- Turns one link of an underwater arm; the last part of a sealed joint.
- Datum: its outer face, depths inward.
- Link: flat face, 20 mm bore, six holes for M4 on a 30 mm circle. The joint between the faces must be watertight.
- Shaft seal 45 x 55 x 5 mm, 1 to 6 mm deep.
- Crossed roller bearing, bore 40 mm, 8.5 to 13.5 mm deep.
- Input shaft's ball bearing, 18 mm outside, 7.5 to 11.5 mm deep.
- A reducer cup and its clamp disc bolt on from inside: twelve M3 on a 23 mm circle, disc hub 35 mm, seated 11.5 mm deep.
- A 9 mm tube for leads passes through the middle.
- 37 N m peak, 5 rpm, pool water at 2 bar. 30 a year.

The seal runs on this part in pool water, so it is 316. At 5 rpm the lip sees 12 mm/s, and an unhardened land will do. It is plunge-ground, so no turning lead pumps water under the lip.

The 45 mm land is larger than the 40 mm bearing seat, and its shoulder stops the crossed roller's inner ring. That seat and the 18 mm one inside it are turned in one chucking, because input and output must share an axis.

A short pilot centres the link. The O-ring's groove, between 37 and 41 mm diameter, lies outside the M4 threads and keeps them dry.

M4 and M3 threads overlap in depth. The M3 circle is turned by 15°, which leaves about 1.4 mm between neighbours; in line they would touch.

Six M4 at about 3.5 kN and a friction of 0.15 hold 47 N m against 37.

The part in FreeCAD (millimetres):

```python
"""Output shaft. Its axis is z, which runs outward; the outer face, the brief's datum, is at z = 46."""

import math
import FreeCAD as App
import Part
from FreeCAD import Vector

PITCH = {2: 0.4, 3: 0.5, 4: 0.7, 5: 0.8, 6: 1.0}
RUN_OUT = 1.6  # pitches drilled beyond a blind thread
POINT = 0.3  # a 118 degree drill's point over its diameter
PLAY = 0.04
TIGHT = 0.02
THIN_GROOVE, THIN_DEPTH = 2.0, 1.15  # for a 1.5 cord
JOINT_OUT = 46
OUTPUT_BOLTS = 15
FLEX_BOLTS = 11.5
OUTPUT_PILOT = 20
ROLLER_Z = 32.5
CAP_Z = 38.5
FRONT_BEARING = 34.5
LINER_D = 9
OUTPUT_RING_R = 19.5
DISC_HUB = 35
SEAT_18 = 18 - TIGHT / 2  # M6 for the thin 6701
OUTPUT_SHAFT = [(DISC_HUB, ROLLER_Z, 0.3), (40, ROLLER_Z, 0.4), (40, CAP_Z - 1), (45, CAP_Z - 1, 0.2), (45, JOINT_OUT, 0.5), (OUTPUT_PILOT - PLAY, JOINT_OUT), (OUTPUT_PILOT - PLAY, JOINT_OUT + 2, 0.5),
                (LINER_D, JOINT_OUT + 2, 0.4), (LINER_D, CAP_Z + 1), (15.5, CAP_Z + 1), (15.5, CAP_Z), (SEAT_18, CAP_Z), (SEAT_18, FRONT_BEARING, 0.3), (DISC_HUB, FRONT_BEARING)]


def chamfered(corners):
    """The corners of a half section as points of the XZ plane, chamfers cut."""
    spots, points = [Vector(c[0] / 2, 0, c[1]) for c in corners], []
    for k, corner in enumerate(corners):
        near = (spots[k - 1], spots[(k + 1) % len(spots)])
        points += [spots[k] + (p - spots[k]).normalize() * corner[2] for p in near] if len(corner) > 2 else [spots[k]]
    return points


def half_section(corners):
    points = chamfered(corners)
    return Part.Face(Part.makePolygon(points + points[:1]))


def turned(corners):
    return half_section(corners).revolve(Vector(0, 0, 0), Vector(0, 0, 1), 360)


def tapped_hole(size, depth):
    core, drilled = size - PITCH[size], depth + RUN_OUT * PITCH[size]
    return turned([(0, 0), (size, 0), (size, -depth), (core, -depth), (core, -drilled), (0, -drilled - POINT * core)])


def ring_groove(radius):
    """Face groove for a 1.5 O-ring."""
    return turned([(2 * radius - THIN_GROOVE, 0), (2 * radius + THIN_GROOVE, 0), (2 * radius + THIN_GROOVE, -THIN_DEPTH), (2 * radius - THIN_GROOVE, -THIN_DEPTH)])


def polar(radius, count, start=0):
    return [(radius * math.cos(a), radius * math.sin(a)) for a in (math.radians(start + 360 * k / count) for k in range(count))]


def at(z, spots, below=False):
    turn = App.Rotation(Vector(1, 0, 0), 180 if below else 0)
    return [App.Placement(Vector(x, y, z), turn) for x, y in spots]


OUTPUT_SCREWS = polar(OUTPUT_BOLTS, 6)
FLEX_SCREWS = polar(FLEX_BOLTS, 12, 15)

shaft = turned(OUTPUT_SHAFT)
cuts = [ring_groove(OUTPUT_RING_R).translated(Vector(0, 0, JOINT_OUT))]
cuts += [tapped_hole(4, 7.1).transformed(p.toMatrix()) for p in at(JOINT_OUT, OUTPUT_SCREWS)]
cuts += [tapped_hole(3, 4.8).transformed(p.toMatrix()) for p in at(FRONT_BEARING, FLEX_SCREWS, below=True)]

result = shaft.cut(cuts)
Part.show(result)
```
